Design the piece that ties a cleaning robot's sprung bumper together: a fixed centre skin and two hinged corner doors. 300 a year, wet surroundings.

Heights are from the floor, depths from the nose plane. The skin's nose is 480 mm wide, then turns 45° each side.
- Centre skin: M4 mounts ±70 mm off centre, 105 and 185 high, ending 18.5 deep.
- Guide screws, M8: ±130, same heights.
- Door hinges: seats 377.5 off centre, M4 screws 250 deep, 165 and 195 high.
- Doors: rubber pads and 40 N pot magnets need a face 18.5 mm inside the skin; pads ±165 at 105 high, the others at 180 high along nose and corner.
- A separate stiffening bow is welded flat on the upper edge, 205 high.

The bumper moves back 20 mm. The caster wheel then swings beneath, 75 high. Beyond the guides, hands reach a brush deck 133 high. At their peak the drives can push the centre skin with 700 N.

One strip can follow nose and corners at constant distance, so I bend it from 3.04 mm S235 with four 45° bends. Steel also gives the magnets something to hold. It is laser-cut, and powder-coated once the guide nuts and the bow are welded on.

The middle runs from 90 to 205 mm high: above the caster wheel, and tall enough for both rows of guides. The 700 N enter 60 mm inside the guides, 350 N a side, so the bending moment is 21 N m. Across 115 mm less two 4.5 mm holes that gives 129 MPa, below the yield of 235.

Beyond 180 mm off centre, just past the lower door pads, only the top 50 mm continues as horns to the hinges. Their lower edge is 155 mm high, so the way to the brush deck stays open. But the laser leaves its edges sharp, and the lower corners of the middle at ±180 mm would be sharp too, just where hands reach in. So these two corners are rounded to 5 mm, and the outline is broken by 0.5 mm on both sides ahead of the coating, which would run thin on a sharp edge. The horns are weak against a push on a corner, which is what the bow is for.

CAD program (CadQuery, mm):

```python
"""Bumper carrier. The floor is z = 0; the nose points to -y, and its plane lies at y = -445."""

import math
import cadquery as cq

T30 = 3.04
BEND_R = 4
EDGE_BREAK, HAND_R = 0.5, 5  # for the hands that reach in under the horns
CLEAR = {3: 3.4, 4: 4.5, 5: 5.5, 6: 6.6, 8: 9}
HALF_W, NOSE, CORNER = 400, 445, 160
FACE_X = HALF_W - CORNER
WALL = 3.5
SKIRT_Y = -165
BUMPER_IN = 7
STANDOFF_H = 15
HINGE_R = 6
HINGE_PITCH = 30
HINGE_REACH = 20
CARRIER_Z, CARRIER_EDGE, CARRIER_X, CARRIER_HALF = (185, 105), 15, 70, 180
HORN_Z = 180
HORN_H = 50
DOOR_X = HALF_W - BUMPER_IN - WALL - HINGE_R
DOOR_Y = SKIRT_Y - WALL - HINGE_R
GUIDE_X = 130
SIDES = (1, -1)
CREASE = math.tan(math.pi / 8)
HORN_TOP = HORN_Z + HORN_H / 2


def both_sides(half):
    """An outline from its +x half."""
    return [*half, *((-x, y) for x, y in reversed(half))]


def nose_line(depth, x):
    """In plan, the +x half of a line that lies depth inside nose and corner and ends at x along the corner."""
    return [(x, x - FACE_X - NOSE + depth * math.sqrt(2)), (FACE_X - depth * CREASE, depth - NOSE)]


def make_bumper_carrier():
    depth, x, foot = WALL + STANDOFF_H, DOOR_X - HINGE_R, CARRIER_Z[1] - CARRIER_EDGE
    end = DOOR_Y - HINGE_R - 2

    def filled(inset, radius):
        """All that lies within one face of the bent sheet."""
        half = [(x - inset, end), *nose_line(depth + inset, x - inset)]
        return (
            cq.Workplane("XY", origin=(0, 0, foot))
            .polyline(both_sides(half))
            .close()
            .extrude(HORN_TOP - foot)
            .edges("|Z and (not >Y)")
            .fillet(radius)
        )

    carrier = filled(0, BEND_R + T30).cut(filled(T30, BEND_R))
    for s in SIDES:
        below_horn = cq.Workplane("XY").box(
            HALF_W - CARRIER_HALF, NOSE, HORN_TOP - HORN_H - foot, centered=(True, False, False)
        )
        carrier = carrier.cut(below_horn.translate((s * (HALF_W + CARRIER_HALF) / 2, -NOSE, foot)))

    # The middle's two lower corners are rounded, then the outline is broken on both sides; the screw holes stay as cut
    carrier = carrier.edges("|Y").edges("<Z").fillet(HAND_R)
    long_edges = carrier.edges("not |Z").filter(lambda e: abs(e.Length() - T30) > 0.01).vals()
    upright_ends = (
        carrier.edges("|Z")
        .filter(lambda e: abs(e.Center().x) < CARRIER_HALF + 0.01 or e.Center().y > end - 0.01)
        .vals()
    )
    carrier = carrier.newObject(long_edges + upright_ends).chamfer(EDGE_BREAK)

    carrier_holes = (
        cq.Workplane("XZ")
        .pushPoints(both_sides([(CARRIER_X, z) for z in CARRIER_Z]))
        .circle(CLEAR[4] / 2)
        .extrude(NOSE)
    )
    horn_holes = (
        cq.Workplane("YZ")
        .pushPoints([(DOOR_Y - HINGE_REACH, HORN_Z + s * HINGE_PITCH / 2) for s in SIDES])
        .circle(CLEAR[4] / 2)
        .extrude(HALF_W, both=True)
    )
    guide_holes = (
        cq.Workplane("XZ")
        .pushPoints(both_sides([(GUIDE_X, z) for z in CARRIER_Z]))
        .circle(8.4 / 2)
        .extrude(NOSE)
    )
    return carrier.cut(carrier_holes).cut(horn_holes).cut(guide_holes)


result = make_bumper_carrier()
```
